Needed: a part that holds the outer ring of a 25 x 52 x 23 roller bearing in a robot's aluminium arm, 300 a year.
- The ring stands 3 mm proud of the arm's machined face. Shims behind it set how firmly it is nipped.
- The arm offers three M4 threads, 9 mm deep, on an 84 mm circle, in a recess 100 mm across.
- A crank turns 8 mm above the arm's face and may not touch.
- A 31 mm shaft collar turns in the middle.
- The crank carries the shaft. The part goes over the shaft before the bearing does, and all of them enter the arm together. After that, its screws and their key can only pass through the crank's M10 threads, on the same circle.
- Axial load from the bearing: up to 1.7 kN, in both directions.

A turned steel ring 6 mm thick fits the 8 mm gap and leaves 2 mm to the crank. It is 96 mm across, so it drops into the recess with 2 mm all round.

Its underside is bored 52.2 mm wide and 3 mm deep, over the proud bearing ring. The 3 mm lip that remains, down to a 46 mm bore, presses on the outer ring only and clears the shaft collar by 7.5 mm.

Each of the three screws takes 1.7 / 3 = 0.57 kN from the bearing. An M4 head is 7 mm wide, so it passes the 8.5 mm core of an M10 thread. Counterbores 4 mm deep sink the heads flush, which keeps the full gap to the crank. The load reverses, so the screws go in with thread locker: one that backs out 2 mm meets the crank. C45 is enough for a ring under so little load, and blackening, with oil, keeps rust off it.

The model, in build123d:

```python
"""Bearing retainer. z = 0 is the arm's middle plane, and z points toward the crank; the arm's machined face is z = 46."""

import math
from typing import NamedTuple
from build123d import *

class Holes(NamedTuple):
    """A pattern of holes. Each place is a mouth, with z pointing out of the metal."""

    places: list
    d: float
    depth: float
    kind: str = "through"  # through, blind, pointed (blind, with the drill's point), flat (blind), reamed, slot (along the place's x), tapped (blind) or tapped through
    sink: tuple = (0, 0)  # counterbore: diameter, depth
    countersink: float = 0


class Turned(NamedTuple):
    """A round piece along z. Steps are (diameter, up to z); a cone is (diameter, diameter at its end, up to z)."""

    start: float
    outside: list
    inside: list = ()
    edge: float = 0.5  # chamfer on every outer corner
    grooves: list = ()  # diameter, from z, to z
    crown: float = 0  # its last step, a cone, bulges with this radius


def spaced(count, first=0):
    return [first + 360 * k / count for k in range(count)]


def circle_of(diameter, angles, z=0, down=False, on=Location()):
    """Places on a bolt circle at height z, looking up or down."""
    return [on * Rot(0, 0, a) * Pos(diameter / 2, 0, z) * Rot(180 * down, 0, 0) for a in angles]


PITCH = {3: 0.5, 4: 0.7, 5: 0.8, 6: 1, 8: 1.25, 10: 1.5, 12: 1.75, 16: 2}
CLEAR = {3: 3.4, 4: 4.5, 5: 5.5, 6: 6.6, 8: 9, 10: 11, 16: 18}
BACKLASH = 0.08
SLOT_PLAY = (1, 0.02)  # a dowel that only clocks a part slides into a slot, this much longer and wider, that points at the pilot or at the other dowel
BEARINGS = {"608": (8, 22, 7), "6000": (10, 26, 8), "6005": (25, 47, 12), "22205": (25, 52, 23), "6800": (10, 19, 5), "6805": (25, 37, 7), "6909": (45, 68, 12), "32006": (30, 55, 17), "NUP204": (20, 47, 14)}
OUTPUT_CIRCLE = 84
PIN_FACE = 46
PIN_PAD = 48
PIN_BEARING_Z, PIN_SHOULDER = 26, 46  # the bearing's inner face, and the bore of the shoulder behind it
PIN_BEARING_END = PIN_BEARING_Z + BEARINGS["22205"][2]
RETAINER_FACE, RETAINER_ANGLES = 52, spaced(3, 60)  # its screws go in through three of the crank's threads, while these are still empty
RETAINER = Turned(PIN_FACE, [(2 * PIN_PAD, RETAINER_FACE)], [(BEARINGS["22205"][1] + 0.2, PIN_BEARING_END), (PIN_SHOULDER, RETAINER_FACE)])
RETAINER_HOLES = Holes(circle_of(OUTPUT_CIRCLE, RETAINER_ANGLES, RETAINER_FACE), CLEAR[4], RETAINER_FACE - PIN_FACE, sink=(7.5, 4))


def corners_of(start, steps):
    points, z = [], start
    for *diameters, end in steps:
        points += [(diameters[0] / 2, z), (diameters[-1] / 2, end)]
        z = end
    return [p for p, before in zip(points, [None, *points]) if p != before]


def turned_outline(piece):
    """The outside and the inside as (radius, z), both rising, with their chamfers."""
    outside = corners_of(piece.start, piece.outside)
    loop = outside + corners_of(piece.start, piece.inside or [(0, outside[-1][1])])[::-1]
    cut = []
    for k, corner in enumerate(loop):
        here = Vector(corner)
        a, b = here - Vector(loop[k - 1]), Vector(loop[(k + 1) % len(loop)]) - here
        edge = min(piece.edge, 0.4 * a.length, 0.4 * b.length)
        broken = corner[0] > 0 and a.normalized().cross(b.normalized()).Z > 0.9
        cut.append([(p.X, p.Y) for p in ([here - a.normalized() * edge, here + b.normalized() * edge] if broken else [here])])
    return sum(cut[:len(outside)], []), sum(cut[len(outside):], [])[::-1]


def half_section(points):
    """A sketch of (radius, z) corners, to be revolved about z."""
    return Face(Wire.make_polygon([(r, 0, z) for r, z in points]))


def turn(piece):
    outside, inside = turned_outline(piece)
    revolve(half_section(outside + inside[::-1]), Axis.Z)
    for d, z0, z1 in piece.grooves:
        outside, inside = (next((step[0] for step in steps if step[-1] > z0), 0) for steps in (piece.outside, piece.inside))
        other = outside / 2 + 1 if outside - d < d - inside else inside / 2 - 1
        revolve(half_section([(d / 2, z0), (other, z0), (other, z1), (d / 2, z1)]), Axis.Z, mode=Mode.SUBTRACT)


def slot_outline(width):
    radius = (width + SLOT_PLAY[1]) / 2
    return Pos(-SLOT_PLAY[0] / 2, 0, 0) * lozenge(radius, radius, SLOT_PLAY[0])


def drill(*patterns):
    for holes in patterns:
        with Locations(*holes.places):
            down = (Align.CENTER, Align.CENTER, Align.MAX)
            if holes.kind == "pointed":
                add(Solid.revolve(half_section([(0, 0), (0, -holes.depth - 0.3 * holes.d), (holes.d / 2, -holes.depth), (holes.d / 2, 0)]), 360, Axis.Z), mode=Mode.SUBTRACT)
                continue
            if holes.kind == "slot":
                add(Solid.extrude(slot_outline(holes.d), (0, 0, -holes.depth)), mode=Mode.SUBTRACT)
                continue
            Cylinder(holes.d / 2, holes.depth, align=down, mode=Mode.SUBTRACT)
            if holes.kind == "tapped":
                Cylinder((holes.d - PITCH[holes.d]) / 2, holes.depth + 2.5 * PITCH[holes.d], align=down, mode=Mode.SUBTRACT)
            if holes.sink[0]:
                Cylinder(holes.sink[0] / 2, holes.sink[1], align=down, mode=Mode.SUBTRACT)
            if holes.countersink:
                Cone(holes.d / 2, holes.countersink / 2, (holes.countersink - holes.d) / 2, align=down, mode=Mode.SUBTRACT)


def lozenge(r0, r1, length):
    """Two circles on the x axis and the tangents between them."""
    sine = (r0 - r1) / length
    a, b = ([Vector(x + r * sine, side * r * math.sqrt(1 - sine**2)) for side in (-1, 1)] for x, r in ((0, r0), (length, r1)))
    return Face(Wire([Edge.make_line(a[0], b[0]), Edge.make_three_point_arc(b[0], (length + r1, 0), b[1]), Edge.make_line(b[1], a[1]), Edge.make_three_point_arc(a[1], (-r0, 0), a[0])]))


def half_tooth(gear_radius, module, radius):
    """Half the angle of a 20 degree involute tooth at a radius."""
    involute = lambda r: math.tan(a := math.acos(min(1, gear_radius * math.cos(math.radians(20)) / r))) - a
    return (math.pi * module / 2 - BACKLASH) / (2 * gear_radius) + involute(gear_radius) - involute(radius)


def cut_teeth(gear):
    """Keeps the toothed outline over the gear's face; a tooth points along +x."""
    pitch = gear.module * gear.teeth / 2
    root, tip, base = pitch - 1.25 * gear.module, pitch + gear.module + 0.2, pitch * math.cos(math.radians(20))
    start = max(base, root + 0.2)
    spot = lambda r, side, k: Vector(r, 0, gear.z[0]).rotate(Axis.Z, 360 * k / gear.teeth + side * math.degrees(half_tooth(pitch, gear.module, r)))
    edges = []
    for k in range(gear.teeth):
        rising, falling = ([spot(r, side, k) for r in (root, start, pitch, tip)] for side in (-1, 1))
        edges += [Edge.make_line(*rising[:2]), Edge.make_three_point_arc(*rising[1:]), Edge.make_line(rising[3], falling[3]),
                  Edge.make_three_point_arc(*falling[:0:-1]), Edge.make_line(falling[1], falling[0]), Edge.make_line(falling[0], spot(root, -1, k + 1))]
    gaps = Face(Wire.make_circle(tip + 1, Plane.XY.offset(gear.z[0])), [Wire(edges)])
    extrude(gaps, gear.z[1] - gear.z[0], dir=(0, 0, 1), mode=Mode.SUBTRACT)


def turned_piece(piece, *patterns, gear=None):
    with BuildPart() as part:
        turn(piece)
        drill(*patterns)
        if gear:
            cut_teeth(gear)
    return part.part


result = turned_piece(RETAINER, RETAINER_HOLES)
```
